An insulating guide for a spring-loaded copper post, which presses a brush onto a turning track.

Measured from the steel mounting face, toward the track:
- The guide passes a hole of 56 or 57 mm in the steel.
- The track's face is 74 away.
- The post's head is 44.9 in diameter and 10 long, its back at 48. Its stem is 15.9 in diameter and leaves at the rear.
- The post moves 6 back and 8 forward as the brush wears.
- A spring of 27 outside diameter pushes the head forward with about 160 N and needs a seat at 4.
- The post carries 400 A, and no current may reach the steel.
- It runs warm, in copper dust.
- 80 a year.

Heat and insulation together point to phenolic laminate, which does not soften beside a warm copper post. At 80 a year it is turned from rod, since a mould would not pay.

One chucking bores the 45 mm guide for the head and reams the 16 mm hole for the stem, so the two are in line and the post slides with 0.1 mm of play at both. The barrel is 55 in diameter, free in either hole, and 62 long. That keeps 5 mm of the head guided when the brush is worn, and leaves 12 mm to the track.

A flange of 84 by 8 mm rests on the steel, with three holes for M6 screws on a 70 circle. With the 4 mm floor above it, the spring pushes on 12 mm of material, which also guides the stem.

CAD program (CadQuery, mm):

```python
"""Post guide. z = 0 is its flange's seat, +z toward the track."""

import math
import cadquery as cq


def sin(degrees):
    return math.sin(math.radians(degrees))


def cos(degrees):
    return math.cos(math.radians(degrees))


def circle(r, angles, centre=(0, 0)):
    return [(centre[0] + r * cos(a), centre[1] + r * sin(a)) for a in angles]


def spaced(count, start=0):
    return [start + 360 * k / count for k in range(count)]


GUIDE_D, GUIDE_L, GUIDE_FLANGE_D, GUIDE_FLANGE_T, GUIDE_FLOOR, GUIDE_SCREWS = 55, 62, 84, 8, 4, circle(35, spaced(3, 60))
HEAD_D = 45
STEM_D = 16
CLEARANCE = {4: 4.5, 5: 5.5, 6: 6.6, 8: 9, 10: 11, 12: 13.5, 14: 15.5, 16: 17.5}


def guide_outside():
    r = GUIDE_D / 2
    return [(r - 1, GUIDE_L), (r, GUIDE_L - 1), (r, 0), (GUIDE_FLANGE_D / 2, 0), (GUIDE_FLANGE_D / 2, -GUIDE_FLANGE_T)]


def guide_inside():
    return [(HEAD_D / 2 + 1, GUIDE_L), (HEAD_D / 2, GUIDE_L - 1), (HEAD_D / 2, GUIDE_FLOOR), (STEM_D / 2, GUIDE_FLOOR), (STEM_D / 2, -GUIDE_FLANGE_T)]


guide = (
    cq.Workplane("XZ")
    .polyline([*guide_outside(), *reversed(guide_inside())])
    .close()
    .revolve(360, (0, 0, 0), (0, 1, 0))
    .copyWorkplane(cq.Workplane("XY"))
    .pushPoints(GUIDE_SCREWS)
    .hole(CLEARANCE[6])
)

result = guide
```
